The elbow of a small robot turns on the upper arm and carries the forearm's roll drive. Origin: elbow axis, along y, at mid-plane; x forward, z up, mm. The roll axis runs along x at z 100.

- It swings 95° up and 75° down from square to the upper arm, in a fork with inner faces at y ±43 and round ends of radius 58. The fork's floor lies 66 from the elbow axis; two 10 mm rubber pads, one at its back edge and one on a slope at its front edge, meet the tongue a degree past each end of the swing.
- Elbow reducer: output Ø54 at y 24, twelve M3 on 40; its Ø64 housing reaches y 27, its Ø84 flange with the screw heads y 34.
- Second bearing: 60 bore, y −43.5 to −53.5. A 13 mm cable bundle enters through it and is coiled inside, at radius 27. Its spool is held by two M3, at x −20, z 0 and at x 0, z −20.
- Roll reducer: seat x 72, Ø84 flange, Ø64 body behind, twelve M3 on 74.
- Loose stop ring Ø95 from x 84; its outer tab, 10 wide, reaches radius 51 on −y and swings 10.7° each way in a notch. The forearm turns from x 89.5.
- Roll motor: 40 square, axis z 56.5, x 26.5 to −41.5; plate on M4 at y ±32, z 98 and 109, x 31.5. Its belt must be reachable.
- Rear cover from x −60, on M3 at y ±34, z 75 and y ±44.5, z 130; inside it a plug plate on M3 at y ±14, z 140.
- Peaks: 54 N m elbow, 23 N m roll. Make 400 yearly.

Two axes at right angles, a motor and a cable coil have to share one shell, so it is a cored sand casting in A356.

Below, a tongue 80 wide fits the fork with 3 mm to spare on each side. Above, the body widens to 110 for the roll reducer. There it would hit the fork's ends, so one arc of radius 172 is scooped from each side, wide enough for both ends of the swing.

The elbow output is screwed to a 7 mm wall inside the tongue. Its screws go in through the journal's 50 mm bore, which later lets the cables in. A through bore of 30 in that wall is finished first, and the journal is set up from it, so the two sides run true.

An 11 mm bulkhead carries the roll reducer; the outer walls are 4.5 to 5, but about 4 over and under the stop ring, only 2.5 beside its notch and 2.25 under the zero notch on top. The back is open for motor and coil. A window of 50 × 46 on top gives access to the belt.

CAD program (CadQuery, mm):

```python
"""Elbow housing. J3 is the elbow axis, J4 the roll axis."""

import math
import cadquery as cq

ELBOW_OFFSET = 100
DRAFT = 1.2
WALL = 5
STOCK = 2
LEAD = 0.5  # lead-in of bores and spigots
ZERO_PIN, ZERO_NOTCH = 3, (4, 12, 1.5)  # at an axis's zero a pin passes two reamed holes, or a 4 mm key lies in two notches
PITCH = {3: 0.5, 4: 0.7}
CLEAR = {3: 3.4}
BELT_PITCH = 3


class Unit:
    """Strain wave reducer. Its flange seats on z = 0, the output looks up and the input down."""
    od = 84
    flange = 7
    pcd = 74
    screws = 12
    screw = 3
    body = 64
    above = 20
    out = 54
    out_pcd = 40
    out_screws = 12


class Belt:
    """HTD 3M stage with two equal pulleys."""
    teeth = 40
    length = 207
    centres = (length - teeth * BELT_PITCH) / 2


J3_UNIT = J4_UNIT = Unit
J4_BELT = Belt
SERVO_SHAFT = 25
NOSE_OUT = 3
J3_BEARING = (60, 78, 10)
BARREL = 114
CHEEK_IN = 43
J3_SEAT = 44
J3_ZERO = (0, -50)
PLATE_THICK = 5
HOUSE_HALF, HOUSE_HIGH, HOUSE_CORNER, HOUSE_FRONT, HOUSE_BACK, ELBOW_HALF = 55, 104, 16, 88, -60, 40
TAIL_LOW, TAIL_HIGH, TAIL_BELLY = 57, 151, 36  # bottom, top and lower corners at the back
ARCH, ARCH_AT, ARCH_FLARE = 172, (4, -108), 48  # the scoop over each cheek: one arc, wide enough at both ends for J3's limits
THROAT, THROAT_ROUND = 62, 24
SIDE_HOLES = [(70, 77), (70, 137)]
TAIL_SCREWS = [(-34, 75), (34, 75), (-44.5, 130), (44.5, 130)]
J4_SEAT, J4_WALL, J4_POST_END, J4_POST_THICK, J4_RELIEF = 72, 11, 31.5, 9, 28
J4_POSTS = [(y, z) for y in (-32, 32) for z in (98, 109)]
J4_SHAFT_ROOM, J4_SHAFT_GAP = 20, 3.5  # a cored recess round the end of the J4 motor's shaft, wide enough for the belt's take-up
J3_WALL, J3_TUNNEL, J3_DATUM = 7, 50, 30
SPOOL_SCREWS = [(-J3_UNIT.out_pcd / 2, 0), (0, -J3_UNIT.out_pcd / 2)]
HATCH = (64, 60, 6.5)
HATCH_AT = 26
HATCH_SEAT = 149.5
HATCH_WINDOW = (50, 46, 12)
HATCH_SCREWS = [(HATCH_AT + u, v) for u in (-27, 27) for v in (-25, 25)]
STOP_RING, STOP_TABS, STOP_PIN, STOP_RADIUS, J4_STOP = (86, 95, 5), (33.5, 51, 10), (8, 16), 38, 177  # bore, outside, thickness; radii and width
STOP_SEAT = 84
STOP_PLAY = 0.25
STOP_NOTCH_AT = -47
RING_FLOAT = J4_STOP + math.degrees(math.asin((STOP_PIN[0] + STOP_TABS[2]) / 2 / STOP_RADIUS)) - 180
PLUG_PLATE_SCREWS = [(-14, 140), (14, 140)]
CENTRE = [(0, 0)]
REACH = 250  # how far a bore's tool clears the way to its mouth

BEARING_SEAT = -CHEEK_IN - 0.5  # the second bearing starts here
J3_OUT, J4_AT, J4_ZERO = J3_SEAT - J3_UNIT.above, (0, ELBOW_OFFSET), HOUSE_HIGH / 2 - 2
J3_JOURNAL = BEARING_SEAT - J3_BEARING[2] - 0.5
J4_MOTOR = (0, ELBOW_OFFSET - J4_BELT.centres)
STOP_NOTCH = round((STOP_TABS[1] - 0.5) * math.sin(math.radians(RING_FLOAT))
                   + STOP_TABS[2] / 2 * math.cos(math.radians(RING_FLOAT)), 1)  # half its length


def tan(degrees):
    return math.tan(math.radians(degrees))


def point(way, level, spot=(0, 0)):
    """The point at that level of an axis; spot gives the other two coordinates, in their usual order."""
    return cq.Vector(*{"X": (level, *spot), "Y": (spot[0], level, spot[1]), "Z": (*spot, level)}[way[1]])


def seat(way, level, spot=(0, 0)):
    """The place whose z axis looks that way."""
    x_dir = (0, 1, 0) if way[1] == "X" else (1, 0, 0)
    return cq.Location(cq.Plane(point(way, level, spot), x_dir, point(way, 1 if way[0] == "+" else -1)))


def circle_of(pcd, count, centre=(0, 0)):
    turns = [math.radians(180 / count + 360 * k / count) for k in range(count)]
    return [(centre[0] + pcd / 2 * math.cos(t), centre[1] + pcd / 2 * math.sin(t)) for t in turns]


def oblong(plane, start, end, u0, u1, v0, v1, radius):
    """A rounded rectangle, drawn from one level of a plane's normal to another."""
    return (
        cq.Workplane(plane)
        .workplane(offset=start)
        .center((u0 + u1) / 2, (v0 + v1) / 2)
        .placeSketch(cq.Sketch().rect(u1 - u0, v1 - v0).vertices().fillet(radius))
        .extrude(end - start)
    )


def boss(way, start, end, d, spot=(0, 0), draft=0):
    """A round boss from one level of an axis to another."""
    base, along, long = point(way, start, spot), point(way, end - start), abs(end - start)
    if draft:
        return cq.Solid.makeCone(d / 2, d / 2 - long * tan(draft), long, base, along)
    return cq.Solid.makeCylinder(d / 2, long, base, along)


def turned(profile, way, level=0, spots=CENTRE):
    """A half section (radius, level), turned about an axis at each spot."""
    solid = cq.Workplane("XZ").polyline(profile).close().revolve(360, (0, 0, 0), (0, 1, 0)).val()
    return cq.Workplane("XY").newObject([solid.moved(seat(way, level, spot)) for spot in spots])


def section(level, low, high, half, corner, belly):
    """A rounded section across X: low to high, half to each side of the parting, from which it leans in. belly: the corners at the low end."""
    lean = half * tan(DRAFT)
    corners = [(0, high), (half, high - lean), (half, low + lean), (0, low), (-half, low + lean), (-half, high - lean)]
    wire = cq.Wire.makePolygon([cq.Vector(level, y, z) for y, z in corners], close=True)
    for height, radius in ((high - lean, corner), (low + lean, belly)):
        wire = wire.fillet2D(radius, [v for v in wire.Vertices() if abs(v.Z - height) < 1e-5])
    return wire


def house(inset, back, front):
    """The straight part of the housing, between two levels of x."""
    low, high = ELBOW_OFFSET - HOUSE_HIGH / 2, ELBOW_OFFSET + HOUSE_HIGH / 2
    wires = []
    for x in (back, front):
        f = (HOUSE_FRONT - x) / (HOUSE_FRONT - HOUSE_BACK)
        wires.append(section(x, low + (TAIL_LOW - low) * f + inset, high + (TAIL_HIGH - high) * f - inset, HOUSE_HALF - inset,
                             HOUSE_CORNER - inset, HOUSE_CORNER + (TAIL_BELLY - HOUSE_CORNER) * f - inset))
    return cq.Workplane(obj=cq.Solid.makeLoft(wires, True))


def tongue(inset=0):
    """Barrel, with a step in front, and the throat that sweeps up to the housing. Drafted both ways from the parting at y = 0."""
    r, low = BARREL / 2 - inset, ELBOW_OFFSET - HOUSE_HIGH / 2
    side = cq.Workplane("XZ").moveTo(-r, 0).threePointArc((0, -r), (r, 0))
    if inset:
        side = side.lineTo(r, low + 25).lineTo(-r, low + 25)
    else:
        side = (
            side.lineTo(THROAT - 2, 0)
            .tangentArcPoint((2, 2))
            .lineTo(THROAT, low + 2 - THROAT_ROUND)
            .tangentArcPoint((THROAT_ROUND, THROAT_ROUND))
            .lineTo(HOUSE_FRONT - 1, low + 2)
            .lineTo(HOUSE_FRONT - 1, low + 20)
            .lineTo(-r, low + 20)
        )
    return side.close().extrude(ELBOW_HALF - inset, taper=DRAFT).mirror("XZ", union=True)


def arches(inset=0):
    spread = 20 * tan(ARCH_FLARE)
    profile = [(0, ELBOW_HALF - inset), (ARCH + inset, ELBOW_HALF - inset),
               (ARCH + inset + spread, ELBOW_HALF + 20 - inset), (0, ELBOW_HALF + 20 - inset)]
    return turned(profile, "+Y", spots=[ARCH_AT]).mirror("XZ", union=True)


def elbow_body():
    return (
        house(0, HOUSE_BACK, HOUSE_FRONT)
        .cut(arches())
        .union(tongue())
        .union(boss("+Y", -ELBOW_HALF, J3_JOURNAL - STOCK, J3_BEARING[0] + 9, draft=3))
    )


def wall_lug(start, end, y, z, half):
    """From the nearer side wall to a screw."""
    u0, u1 = sorted((y - math.copysign(half, y), y + math.copysign(30, y)))
    return oblong("YZ", start, end, u0, u1, z - half, z + half, half - 0.5)


def elbow_core():
    """Housing and tongue, with prints at the back, the front, the top and both sides."""
    wall, bulkhead, sill = WALL - 0.5, J4_SEAT - J4_WALL, TAIL_LOW + 2
    shaft_end = J4_POST_END - PLATE_THICK + SERVO_SHAFT
    floor = J3_OUT - J3_WALL - STOCK
    J3_floor = turned([(0, floor), (J3_UNIT.body / 2 + 4, floor), (J3_UNIT.body / 2 + 7, J3_OUT + 3), (BARREL / 2 - 2, J3_OUT + 3),
                       (BARREL / 2 - 2, ELBOW_HALF), (0, ELBOW_HALF)], "+Y").faces("<Y").edges().fillet(4)
    J3_room = turned([(0, J3_JOURNAL - 25), (J3_TUNNEL / 2 - 1.5, J3_JOURNAL - 25), (J3_TUNNEL / 2 - 1.5, 0), (J3_DATUM / 2 - STOCK, 0),
                      (J3_DATUM / 2 - STOCK, J3_OUT + NOSE_OUT + 1), (J3_UNIT.body / 2, J3_OUT + NOSE_OUT + 1), (J3_UNIT.body / 2, J3_OUT + 10),
                      (J3_UNIT.od / 2, J3_OUT + 10), (J3_UNIT.od / 2, ELBOW_HALF + 25), (0, ELBOW_HALF + 25)], "+Y")
    core = (
        house(wall, HOUSE_BACK - 30, bulkhead)
        .cut(arches(wall))
        .union(tongue(WALL))
        .cut(J3_floor)
        .union(J3_room)
        .union(boss("+X", bulkhead - 1, J4_SEAT + STOCK, J4_UNIT.body - 2 * STOCK, J4_AT))
        .union(boss("+X", J4_SEAT + STOCK, HOUSE_FRONT + 28, J4_UNIT.od - 2, J4_AT))
        .union(boss("+Z", sill + 6, sill - 6, 2 * J4_RELIEF + 12, (J4_RELIEF + WALL - BARREL / 2, 0), 35))  # the J4 motor's back is tipped out over the sill
        .union(boss("+X", shaft_end - 1, shaft_end + J4_SHAFT_GAP, J4_SHAFT_ROOM, J4_MOTOR, 10))
    )
    for y, z in J4_POSTS:  # lugs for the motor plate
        core = core.cut(wall_lug(J4_POST_END + 1.5, J4_POST_END + J4_POST_THICK, y, z, 6))
        core = core.cut(boss("+X", J4_POST_END - STOCK, J4_POST_END + 2, 10.5, (y, z)))
    for y, z in TAIL_SCREWS:
        core = core.cut(wall_lug(HOUSE_BACK - 5, HOUSE_BACK + 12, y, z, 5))
    for y, z in PLUG_PLATE_SCREWS:
        core = core.cut(oblong("YZ", HOUSE_BACK - 5, HOUSE_BACK + 12, y - 5, y + 5, z - 5, z + 30, 4.5))
    long, wide, corner = HATCH_WINDOW
    return (
        core
        .cut(oblong("XY", HATCH_SEAT - 5, HATCH_SEAT + 10, HATCH_AT - HATCH[0] / 2 - 2, bulkhead + 1, -HATCH[1] / 2 - 2, HATCH[1] / 2 + 2, 6))
        .union(oblong("XY", HATCH_SEAT - 10, HATCH_SEAT + 25, HATCH_AT - long / 2, HATCH_AT + long / 2, -wide / 2, wide / 2, corner))
    )


def bore(way, top, floor, d, spots=CENTRE, fit=False, through=False):
    """A round pocket."""
    r, deep = d / 2, abs(top - floor) + (1 if through else 0)
    mouth = [(r, -LEAD), (r + 2 * LEAD, LEAD), (r, LEAD)] if fit else []
    return turned([(0, -deep), (r, -deep), *mouth, (r, REACH), (0, REACH)], way, top, spots)


def ring(way, top, floor, d, size, fit=False):
    """From d out to `size`, round a spigot."""
    r, deep = d / 2, abs(top - floor)
    inside = [(r, LEAD), (r - 2 * LEAD, LEAD), (r, -LEAD)] if fit else []
    return turned([(r, -deep), (size / 2, -deep), (size / 2, REACH), (r, REACH), *inside], way, top)


def pocket(plane, floor, spot, size):
    """size = (length, width, corner)"""
    (u, v), (long, wide, corner) = spot, size
    return oblong(plane, floor, floor + 50, u - long / 2, u + long / 2, v - wide / 2, v + wide / 2, corner)


def hole(way, top, depth, d, spots, drill=None, beyond=0):
    """Drilled holes; a smaller drill may go beyond the depth of the nominal size."""
    r, tip = d / 2, (drill or d) / 2
    profile = [(0, -depth - beyond - tip * tan(20)), (tip, -depth - beyond)]
    if beyond:
        profile.append((tip, -depth))
    if drill:
        profile.append((r, -depth))
    return turned([*profile, (r, 4), (0, 4)], way, top, spots)


def tap(way, top, depth, d, spots, through=False):
    if through:
        return hole(way, top, depth + 0.5, d, spots, d - PITCH[d])
    return hole(way, top, depth, d, spots, d - PITCH[d], 3 * PITCH[d])


blank = elbow_body().cut(elbow_core())

# J3 side
part = (
    blank
    # J3 flange room, housing room and pilot
    .cut(bore("+Y", ELBOW_HALF, J3_SEAT - J3_UNIT.flange - 4.5, J3_UNIT.od + 4))
    .cut(bore("+Y", J3_SEAT - J3_UNIT.flange - 4.5, J3_OUT + NOSE_OUT - 0.6, J3_UNIT.body + 4))
    .cut(bore("+Y", J3_OUT + NOSE_OUT - 0.6, J3_OUT, J3_UNIT.out, fit=True))
    # datum bore
    .cut(bore("+Y", J3_OUT, J3_OUT - J3_WALL - STOCK, J3_DATUM, fit=True, through=True))  # the journal is set up from it
    # J3 output
    .cut(hole("+Y", J3_OUT, J3_WALL + STOCK + 0.5, CLEAR[3], circle_of(J3_UNIT.out_pcd, J3_UNIT.out_screws)))
    # cable spool
    .cut(tap("+Y", J3_OUT, J3_WALL + STOCK, 3, SPOOL_SCREWS, through=True))
    # far side holes
    .cut(tap("+Y", HOUSE_HALF, 7, 4, SIDE_HOLES))
    # zero hole
    .cut(hole("+Y", ELBOW_HALF, 6, ZERO_PIN, [J3_ZERO], ZERO_PIN - 0.2, 1))
)

# journal side
part = (
    part
    # side
    .cut(ring("-Y", J3_JOURNAL, -ELBOW_HALF + 0.3, J3_BEARING[0] + 5, J3_BEARING[0] + 32))
    # journal end
    .cut(bore("-Y", J3_JOURNAL - STOCK, J3_JOURNAL, J3_BEARING[0] + 10))
    # journal
    .cut(ring("-Y", J3_JOURNAL, BEARING_SEAT, J3_BEARING[0] + 0.02, J3_BEARING[0] + 28, fit=True))
    # screw seat
    .cut(bore("-Y", J3_JOURNAL, J3_OUT - J3_WALL, J3_TUNNEL, fit=True))
    # near side holes
    .cut(tap("-Y", -HOUSE_HALF, 7, 4, SIDE_HOLES))
)

# front
part = (
    part
    # stop ring seat and stop notch
    .cut(bore("+X", HOUSE_FRONT, STOP_SEAT, STOP_RING[1] + 2 * STOP_PLAY, [J4_AT]))
    .cut(pocket("YZ", STOP_SEAT, (STOP_NOTCH_AT, ELBOW_OFFSET), (11, 2 * STOP_NOTCH, 1.5)))
    # J4 seat and bore
    .cut(bore("+X", STOP_SEAT, J4_SEAT, J4_UNIT.od + 2, [J4_AT]))
    .cut(bore("+X", J4_SEAT, J4_SEAT - J4_WALL, J4_UNIT.body, [J4_AT], fit=True, through=True))
    # J4 reducer
    .cut(tap("+X", J4_SEAT, 6, J4_UNIT.screw, circle_of(J4_UNIT.pcd, J4_UNIT.screws, J4_AT)))
)

# back
part = (
    part
    # motor posts
    .cut(bore("-X", J4_POST_END - STOCK, J4_POST_END, 12.5, J4_POSTS))
    # motor plate
    .cut(tap("-X", J4_POST_END, J4_POST_THICK, 4, J4_POSTS, through=True))
    # cover and plug plate
    .cut(tap("-X", HOUSE_BACK, 12, 3, TAIL_SCREWS + PLUG_PLATE_SCREWS, through=True))
)

# top
part = (
    part
    # hatch seat
    .cut(pocket("XY", HATCH_SEAT, (HATCH_AT, 0), HATCH))
    # zero notch
    .cut(pocket("XY", ELBOW_OFFSET + J4_ZERO, (HOUSE_FRONT, 0), (ZERO_NOTCH[1], ZERO_NOTCH[0], ZERO_NOTCH[2])))
    # hatch
    .cut(tap("+Z", HATCH_SEAT, 5, 3, HATCH_SCREWS, through=True))
)

result = part
```
